Upper half of a swivelling disc that carries a toy's two drive wheels. It turns endlessly under the gearbox and bears the toy's weight.

Datum: swivel axis at the height of the drive axle; x along the axle.

- Gearbox: flat ABS underside at z 12.8, greased; above it a sleeve of 6.2 mm bore up to z 17.5.
- Surrounding well: radius 20.9 mm.
- Vertical shaft on the axis: 3 mm, between a pinion's top at z 7.2 and a gear's foot at z 17.8.
- Axle: 3 mm to x ±8.75, then 2 mm to ±18.5. Wheels 20 mm across sit from 8.75 to 15.35; a crown wheel's hub reaches from x -6.7 to 0.
- Lower half: joins at z 0 with 2.3 x 8 mm screws from below at y ±12.5. Round each screw a socket of 5.2 mm bore, 1.2 mm deep, takes the tip of a boss.
- Both wheels, tyres 25.5 mm apart, must bear on a floor that is 0.6 mm uneven.
- Load: 2.3 N running, 73 N for seconds.
- 60,000 a year.

Weight, swivel and axle all bear on this one piece, so it is acetal, which slides well on greased ABS and steel. Moulding makes cup, hub and bearings together.

A collar of 22 mm mean diameter meets the gearbox. A flat one would hold the disc level and lift a wheel on a rough floor. This one has two crowns, ahead and behind, 0.3 mm high. The disc can rock until the collar's side touches: 0.3 / 11.8 is 1.5 degrees, or 0.6 mm across the tyres.

The axle runs in half bores on both sides of each wheel: in cheeks from x 6.8 to 8.6 and in pads from 16.8 to 18.9. A heavy push then does not bend it as a cantilever.

The 6 mm hub turns in the sleeve and guides the shaft, with 0.35 mm of end play. The cup is 40 mm across with a 1.3 mm side wall and a 1.4 mm top, and two bosses take the lower half's screws.

The part in CadQuery (millimetres):

```python
"""Drive disc. Here z counts from the floor: the axle, the brief's z 0, lies at z 10."""

import math
import cadquery as cq

DRAFT = 0.6  # degrees
SLOPE = math.tan(math.radians(DRAFT))
PILOT_D = 1.9
BOSS_D = 5
SPIGOT = 1.2
WHEEL_D = 20
AXLE_Z = WHEEL_D / 2
RUN_D = 2.2
JOURNAL_RUN_D = 3.2
DISC_R = 20
DISC_Z = (3, 22)
DISC_WALL = 1.4
HUB_D, HUB_TOP, COLLAR_D, COLLAR_W = 6, 27.6, 22, 1.6
ROCKER_R, ROCKER_H = 12, 0.3  # two crowns on the collar, ahead and behind, let the disc rock 1.5 degrees each way, so that both wheels bear
CHEEK_X = (6.8, 8.6)
DRIVE_HUB_X = 8.75
AXLE_SEAT_X, AXLE_SEAT_W = (16.8, 18.9), 4.4  # outside the wheels, the axle's ends run in two pads on the disc's wall
DISC_SCREW_Y = 12.5
DECK_Z = 22.8  # the gearbox's underside, which rests on the disc's collar
SHAFT_Z = 13.4
PINION_W = 3.8


def turned(profile, axis=cq.Plane.XY()):
    """A profile of (radius, height) points, closed along its axis and revolved."""
    points = [(0, profile[0][1]), *profile, (0, profile[-1][1])]
    solid = cq.Workplane("XZ").polyline(points).close().revolve(360, (0, 0), (0, 1)).val()
    return cq.Workplane(obj=solid.moved(axis.location))


def boss(at, length, d=BOSS_D):
    """The boss that a screw cuts into, with a lead-in on its tip and on its pilot hole."""
    pilot = PILOT_D / 2
    hole = turned([(pilot - SLOPE * (length - 0.5), -length), (pilot, -0.5), (pilot + 0.3, 0)], at)
    return turned([(d / 2 + SLOPE * length, -length), (d / 2, -0.3), (d / 2 - 0.3, 0)], at).cut(hole)


def axle_seats():
    """The room in which the drive axle runs: in the cheeks and in the pads."""
    journal, end = JOURNAL_RUN_D / 2, RUN_D / 2
    half = [(journal, DRIVE_HUB_X), (end, DRIVE_HUB_X), (end, AXLE_SEAT_X[1])]
    axle = cq.Plane((0, 0, AXLE_Z), xDir=(0, 1, 0), normal=(1, 0, 0))
    return turned([(r, -x) for r, x in reversed(half)] + half, axle)


def disc_half(way):
    """A cup of the drive disc below (-1) or above (1) the axle, with a cheek and a pad for the axle on the two sides of each wheel."""
    split = cq.Plane((0, 0, AXLE_Z), xDir=(1, 0, 0), normal=(0, 0, way))
    depth = abs(DISC_Z[way > 0] - AXLE_Z)
    bore = DISC_R - DISC_WALL
    part = turned([(DISC_R, 0), (DISC_R - SLOPE * depth, depth - 0.8), (DISC_R - 0.9, depth)], split)
    part = part.cut(turned([(bore + 0.1, 0), (bore + 0.1 - SLOPE * depth, depth - DISC_WALL)], split))
    floor = cq.Plane((0, 0, AXLE_Z + way * (depth - DISC_WALL)), xDir=(1, 0, 0), normal=(0, 0, -way))
    for (inner, outer), width in ((CHEEK_X, 10), (AXLE_SEAT_X, AXLE_SEAT_W)):
        part = part.union(
            cq.Workplane(floor)
            .rarray(inner + outer, 1, 2, 1)
            .rect(outer - inner, width)
            .extrude(depth - DISC_WALL, taper=DRAFT)
        )
    return part.cut(axle_seats())


def disc_pillar(side):
    return cq.Plane((0, side * DISC_SCREW_Y, AXLE_Z - SPIGOT), xDir=(1, 0, 0), normal=(0, 0, -1))


def collar():
    """The ring on the disc. The gearbox rests on its two crowns; the rest of it stops the disc's rocking."""
    ring = (
        cq.Workplane("XY", origin=(0, 0, DISC_Z[1]))
        .circle((COLLAR_D + COLLAR_W) / 2)
        .circle((COLLAR_D - COLLAR_W) / 2)
        .extrude(DECK_Z - DISC_Z[1] + ROCKER_H)
    )
    middle = cq.Workplane("XZ", origin=(0, 0, DECK_Z - ROCKER_R))
    crowns = middle.circle(ROCKER_R).extrude(DISC_R, both=True)
    rest = middle.rect(2 * DISC_R, 2 * (ROCKER_R - ROCKER_H)).extrude(DISC_R, both=True)
    return ring.intersect(crowns.union(rest))


ceiling, thrust = DISC_Z[1] - DISC_WALL, SHAFT_Z + PINION_W + 0.15
hub = HUB_D / 2
part = (
    disc_half(1)
    .union(turned([(hub - 0.05, thrust), (hub, ceiling), (hub, DISC_Z[1]), (hub - 0.06, HUB_TOP - 0.4), (hub - 0.45, HUB_TOP)]))
    .union(collar())
)
for side in (-1, 1):
    part = part.union(boss(disc_pillar(side), ceiling - AXLE_Z + SPIGOT))
waist, r = DISC_Z[1] - DISC_WALL / 2, JOURNAL_RUN_D / 2
part = part.cut(turned([(r + 0.35, thrust), (r + SLOPE * (waist - thrust), thrust + 0.3), (r, waist), (r + SLOPE * (HUB_TOP - waist), HUB_TOP)]))

result = part
```
